The hollow arm of a toy quadcopter is open below, where its gears run and its wires lie. This piece closes it. Datum: rotor axis, arm's underside z 0, z up, hinge toward −x, mm.
- Opening in the arm: ∅26 round the rotor; 11.2 wide back to x −25; then 9.2 wide up to a hinge knuckle of ∅14.4 at x −88. A ledge at z 1.0 carries the cover.
- Screw bosses: end faces at z 2.2, at x −18 and x −74; screws ∅1.4, heads ∅2.7 × 1.16.
- Rotor shaft and pinion: lowest points z 1.5 and 1.7, turning; the shaft can drop by 0.15.
- Motor cooling air comes down at x −21 to −25 and must get out.
- Nothing may stand below z 0, since the folded arm passes close over the body.
- 200,000 a year, one-pull moulds.

Flush below and clear of the gears above leaves a plate 1.0 mm thick. Its top lies 0.5 mm under the rotor shaft, and 0.35 mm when the shaft has dropped. The outline follows the opening with 0.1 mm of play all round and stops 0.3 mm short of the knuckle.

A screw head is taller than the plate, so the plate dips inward at each screw. Two cups of 5 mm diameter rise to z 2.2 and stand on the arm's bosses. Each has a recess 1.2 mm deep for a head of 1.16 mm, with 1.0 mm of plastic left under it.

Two slots of 13 × 2 mm, centred at x −28.5, let the cooling air out where the block meets the beam. ABS is enough, since the cover carries only its own screws, and everything on it draws along z.

The model, in build123d:

```python
"""Front cover."""

from math import cos, radians, sin, tan
from build123d import *

ADD = Mode.ADD
CUT = Mode.SUBTRACT
SIDES = (1, -1)
THIN = 1.0
RIB_DRAFT = 0.6
PLAY = 0.1
SMALL = dict(d=1.4, pilot=1.1, clear=1.6, head=2.7, high=1.16, recess=3.0, boss=3.1)
SINK = 1.2  # depth of a small screw's recess
FRONT_LENGTH = 88
REAR_Z = 15
POD_D = 28
BLOCK_END, BLOCK_W = 26, 13.2
BEAM_W = 11.2
KNUCKLE_D = 14.4
BLOCK_SCREW, BEAM_SCREW = 18, 14  # from the rotor; from the pivot
VENT, VENT_X, VENT_PITCH = (13, 2), 28.5, 4  # outlets of the motor's cooling air
FOOT_ROOT, FOOT_TIP = (7.9, 9, 13, 3.6), (8.4, 6.6, 10.4, 2.6)  # x, length, width, corner radius
FOOT_SCREW_R, FOOT_SCREW_ANGLE = 11, 54  # one each side of a rear foot


def polar(r, angle, about=(0, 0)):
    return about[0] + r * cos(radians(angle)), about[1] + r * sin(radians(angle))


def rect(x0, x1, y0, y1):
    return [(x0, y0), (x1, y0), (x1, y1), (x0, y1)]


def peg(at, d, z0, z1, draft=RIB_DRAFT):
    """A round boss or core pin from z0 to z1, narrowing that way."""
    base, high = Plane((*at, z0), x_dir=(1, 0, 0), z_dir=(0, 0, z1 - z0)), abs(z1 - z0)
    if not draft:
        return Solid.make_cylinder(d / 2, high, base)
    return Solid.make_cone(d / 2, d / 2 - high * tan(radians(draft)), high, base)


def turned(profile, at=(0, 0)):
    """A profile (r, z) revolved about an upright axis."""
    face = Face(Wire.make_polygon([(at[0] + r, at[1], z) for r, z in profile]))
    return Solid.revolve(face, 360, Axis((*at, 0), (0, 0, 1)))


def recess(at, screw, face, seat, through):
    """Room for a screw's head from the face to the seat, and its clearance hole."""
    big, small = screw["recess"] / 2, screw["clear"] / 2
    mouth = big + abs(seat - face) * tan(radians(RIB_DRAFT))
    return turned([(0, face), (mouth, face), (big, seat), (small, seat), (small, through), (0, through)], at)


def cover_screws_at(length):
    return [(-BLOCK_SCREW, 0), (BEAM_SCREW - length, 0)]


FOOT_SCREWS = [polar(FOOT_SCREW_R, side * FOOT_SCREW_ANGLE) for side in SIDES]
length = FRONT_LENGTH
foot = False

gap = THIN + PLAY
screws = cover_screws_at(length)
with BuildPart() as part:
    with BuildSketch():
        Circle(POD_D / 2 - gap)
        Polygon(*rect(gap - BLOCK_END, 0, gap - BLOCK_W / 2, BLOCK_W / 2 - gap), align=None)
        Polygon(*rect(KNUCKLE_D / 2 + 0.3 - length, 0, gap - BEAM_W / 2, BEAM_W / 2 - gap), align=None)
        with Locations((-VENT_X, 0)), GridLocations(0, VENT_PITCH, 1, 2):
            SlotOverall(*VENT, mode=CUT)
        if foot:
            with Locations(*FOOT_SCREWS):
                Circle(SMALL["clear"] / 2, mode=CUT)
    extrude(amount=THIN)
    add([peg(at, SMALL["recess"] + 2 * THIN, THIN, SINK + THIN) for at in screws])
    add([recess(at, SMALL, 0, SINK, SINK + THIN) for at in screws], mode=CUT)
    if foot:
        for less, mode in ((0, ADD), (THIN, CUT)):
            for z, (x, long, wide, r) in ((less, FOOT_ROOT), (less - REAR_Z, FOOT_TIP)):
                with BuildSketch(Plane.XY.offset(z)):
                    with Locations((x, 0)):
                        RectangleRounded(long - 2 * less, wide - 2 * less, r - less)
            loft(mode=mode)
            if not less:
                fillet(part.edges().group_by(Axis.Z)[0], 1.2)

result = part.part
```
